The hand grips of our underwater camera housing are bare coated metal, slippery in a wet glove. Each has a long pocket on its outer side for a soft insert, which is this part. Two a housing, 600 a year.

Measure depth from the pocket's flat floor and length from its lower end. The pocket is 12 mm wide and 71 mm long, with 5.5 mm corner radii. The grip's surface lies 4 mm above the floor at the lower end, 7.5 mm at 22 mm, 9.5 mm at 42 mm, 11 mm at 67 mm, and curves out to about 13.5 mm at the top. Under the floor is a hollow 9.5 mm wide, from 2.5 to 39 mm along. It floods through a drain, so pressure is equal on both sides.

The insert should be felt through 5 mm gloves and seen in dim water. It meets salt, sun and constant squeezing by the hand.

Soft, bright, and steady in salt and sun: yellow silicone suits. At 600 a year a small compression mould pays. The flat floor is the parting face, because it disappears into the pocket, and no undercut is needed.

The plug is 0.15 mm larger than the pocket all round, so it fills the pocket and leaves no gap at the edge. It is glued in. Where the floor is hollow, it rests on a ledge 1.25 mm wide along each side. It is thick enough to bridge 9.5 mm, and the water behind it carries the depth pressure.

The top follows one shallow arc along the grip. It is about 6.5 mm thick at the lower end and 14 mm at the upper. Over most of the length it stands about 3 mm proud, which a gloved hand can feel, and it runs nearly flush where the grip curves out at the top. A 1.5 mm round on the outer edges keeps fingers from peeling it up.

The model, in CadQuery:

```python
"""Outer pad. The pocket's floor is at x = 149 and its lower end at z = 48; x points out of the pocket and z up the grip."""

import cadquery as cq

OUTER_PAD = (149, 48, 119, 12)

floor, z0, z1, width = OUTER_PAD
more = 0.15
crown = [(155.3, 47), (161.8, 88), (163, 120)]

pad_outline = (
    cq.Workplane("YZ", origin=(floor, 0, (z0 + z1) / 2))
    .rect(width + 2 * more, z1 - z0 + 2 * more)
    .extrude(20)
    .edges("|X")
    .fillet(width / 2 + more - 0.5)
)

result = (
    cq.Workplane("XZ")
    .moveTo(*crown[0])
    .threePointArc(crown[1], crown[2])
    .lineTo(floor, crown[2][1])
    .lineTo(floor, crown[0][1])
    .close()
    .extrude(10, both=True)
    .intersect(pad_outline)
    .faces(">X")
    .edges()
    .fillet(1.5)
)
```
